A drone's camera unit, 0.45 kg, hangs on short wire ropes that keep the rotors' vibration from it. There are four isolators, each with two ropes between an upper and a lower plate. We need the piece that grips both ropes against a plate, one at each end of each isolator, so 480 a year.

Take the plate's face as z = 0 and the isolator's centre as origin, in mm. The ropes run along x at y = ±3.4. They are 3 mm across over a soft plastic jacket and must not creep out in a hard landing. The plate has four 2.3 mm holes on a 13.6 circle, at 0°, 90°, 180° and 270°. It is 2 mm thick above and 3 mm below, and its lobes are 20 wide. The plates are 40 apart, and the ropes need at least 25 of that free to flex.

The grip has to come from squeezing the jacket, so the clamp must meet the ropes before it meets the plate. Its face stands 0.3 mm off when the ropes are just touched, which leaves up to 0.3 mm for squeezing them.

It is a disc, 18 mm across and 4.5 mm thick, milled from 6061-T6. Rim, grooves and threads are cut from one side, then the stock that held it is faced off. Two of them leave about 30 mm of the 40 free for the ropes.

The grooves are 3.175 mm wide with flat floors, so an ordinary eighth-inch cutter makes each in a straight pass. The four holes are threaded M2, which saves loose nuts in a narrow space. A 6 mm screw engages by 3.7 mm through the thin plate and 2.7 mm through the thick one. About 0.8 mm of metal remains between each thread and the nearest groove.

The part in build123d (millimetres):

```python
"""Rope clamp. Hangs under the face z = 0 of its plate, and squeezes two ropes against it."""

import math
from build123d import *

SIDES = (-1, 1)
PUCK_D, PUCK_T, PUCK_PCD, PUCK_GAP = 18, 4.5, 13.6, 0.3
ROPE_D, ROPE_Y, ROPE_GROOVE = 3, 3.4, 3.175  # jacketed; on cores of 1.5 the gimbal bounces at 16 Hz, and the rotors hover at 53
ON_FLOOR = (Align.CENTER, Align.CENTER, Align.MIN)


def turned(x, y, angle, about=(0, 0)):
    c, s = math.cos(math.radians(angle)), math.sin(math.radians(angle))
    return about[0] + x * c - y * s, about[1] + x * s + y * c


PUCK_HOLES = [turned(PUCK_PCD / 2, 0, a) for a in (0, 90, 180, 270)]


def holes(points, d):
    with Locations(*points):
        Circle(d / 2, mode=Mode.SUBTRACT)


with BuildPart() as puck:
    with BuildSketch(Plane.XY.offset(-PUCK_GAP)):
        Circle(PUCK_D / 2)
        holes(PUCK_HOLES, 2)
    extrude(amount=-PUCK_T)
    with Locations(*[(0, s * ROPE_Y, -ROPE_D) for s in SIDES]):
        Box(2 * PUCK_D, ROPE_GROOVE, ROPE_D, align=ON_FLOOR, mode=Mode.SUBTRACT)

result = puck.part
```
